When the two halves of a folding wooden rule swing shut edge to edge, three of these pins keep them level, so that they cannot be wrenched out of plane in a pocket; 60,000 are needed a year. Measured from the seam, each sits for good in a round hole, 1.4 mm wide and 5.5 mm deep, in one half, and enters a socket in the other that is 3 mm long, 1.8 mm across the thickness and 3.5 mm deep, with a 0.4 mm chamfer round its mouth. The halves may arrive slightly out of line, and the wood swells and shrinks.

Brass wire, C260, does not rust in damp wood and is easily cut and tapered. At 1.5 mm the pin is 0.1 mm over its hole, so it is driven in and needs no glue.

It is 8.5 mm long: 5.5 mm in the hole and 3 mm out. That leaves 0.5 mm at the bottom of the socket, so the pin never holds the halves apart. In the socket it has 0.15 mm either way through the thickness, which keeps the faces level, and 0.75 mm along the leg.

Each end tapers over 1 mm to a 0.8 mm point. The chamfered mouth is 2.6 mm across, so the point still enters when the halves are up to 0.9 mm out of level. With both ends alike, either can be driven in.

The part in CadQuery (millimetres):

```python
"""Locating pin, standing on the end that is driven in, at z = 0; the seam is at z = 5.5."""

import cadquery as cq

LOCATOR_D, LOCATOR_IN, LOCATOR_OUT = 1.5, 5.5, 3
LOCATOR_POINT = 0.8
LOCATOR_TAPER = 1


def locator_profile():
    r, point, length = LOCATOR_D / 2, LOCATOR_POINT / 2, LOCATOR_IN + LOCATOR_OUT
    return [(0, 0), (point, 0), (r, LOCATOR_TAPER), (r, length - LOCATOR_TAPER), (point, length), (0, length)]


pin = cq.Workplane("XZ").polyline(locator_profile()).close().revolve(360, (0, 0, 0), (0, 1, 0))

result = pin
```
